- Keeps a toy car's axle from sliding sideways: one outside each bearing lug, four to a car, 120,000 a year.
- Datum: the lug's outer face, in plywood, with a 2.2 mm hole.
- Axle: plain 2 mm steel, turning at up to 2,240 rpm.
- Gap to the lug: 0.25 on each side, set by a child by eye, so it must move under hand pressure and then stay.
- On the right, a pulley 18 across follows directly. The deck's edge, 2.5 from the datum, stands in that pulley's way and must be cleared by 1 mm or more.
- On the left, a wheel hub begins 6.25 from the datum.
- Load: the push of a hand when the axle is driven home against the lug.

A stop that a child sets by eye must slide on under the fingers. LDPE is soft enough to grip along 3 mm of shaft and still move at an estimated 25 to 35 N. A hard plastic with the same land would need much more.

The length follows from the right side. At 4.5 mm plus the 0.25 gap, the pulley starts 4.75 mm from the lug and clears the deck's edge by 2.25 mm, or 2 mm at the end of the float. On the left the same sleeve leaves 1.5 mm to the wheel, so one shape serves all four places.

The wide end, 4.8 mm across, faces the lug and covers its 2.2 mm hole with a margin of 1.3 mm all round.

It is moulded as a plain tube with 1° of draft. A short guide of 2.02 mm starts it straight on the axle before the 1.9 mm land grips.

The part in FreeCAD (millimetres):

```python
"""Sleeve. z = 0 is its wide end, 0.25 outside the lug's outer face; +z points away from the lug."""

import math
import FreeCAD as App
import Part
from FreeCAD import Vector

BORE_D, GUIDE_D, LEAD_IN = 1.9, 2.02, 0.3
SLEEVE_GRIP = 3
DRAFT = 1
SLEEVE_D, SLEEVE_L = 4.8, 4.5


def lean(height):
    """What a drafted face of this height gives up."""
    return height * math.tan(math.radians(DRAFT))


def guide_length(length, grip, through=True):
    """From a bore's mouth to the land that grips."""
    return length - grip - LEAD_IN * through


def press_bore(length, grip, through=True):
    """The room of a bore for a 2 mm shaft that enters at z = 0: lead-in, drafted guide, and the land that grips."""
    r, guide, land = BORE_D / 2, GUIDE_D / 2, guide_length(length, grip, through)
    mouth = guide + lean(land) / 2
    bore = [
        Part.makeCone(mouth + LEAD_IN, mouth, LEAD_IN),
        Part.makeCone(mouth, guide, land - 2 * LEAD_IN, Vector(0, 0, LEAD_IN)),
        Part.makeCone(guide, r, LEAD_IN, Vector(0, 0, land - LEAD_IN)),
        Part.makeCylinder(r, grip, Vector(0, 0, land)),
    ]
    if through:
        bore.append(Part.makeCone(r, r + LEAD_IN, LEAD_IN, Vector(0, 0, length - LEAD_IN)))
    return bore[0].multiFuse(bore[1:]).removeSplitter()


sleeve = Part.makeCone(SLEEVE_D / 2, SLEEVE_D / 2 - lean(SLEEVE_L), SLEEVE_L)
sleeve = sleeve.cut(press_bore(SLEEVE_L, SLEEVE_GRIP))

result = sleeve
Part.show(result)
```
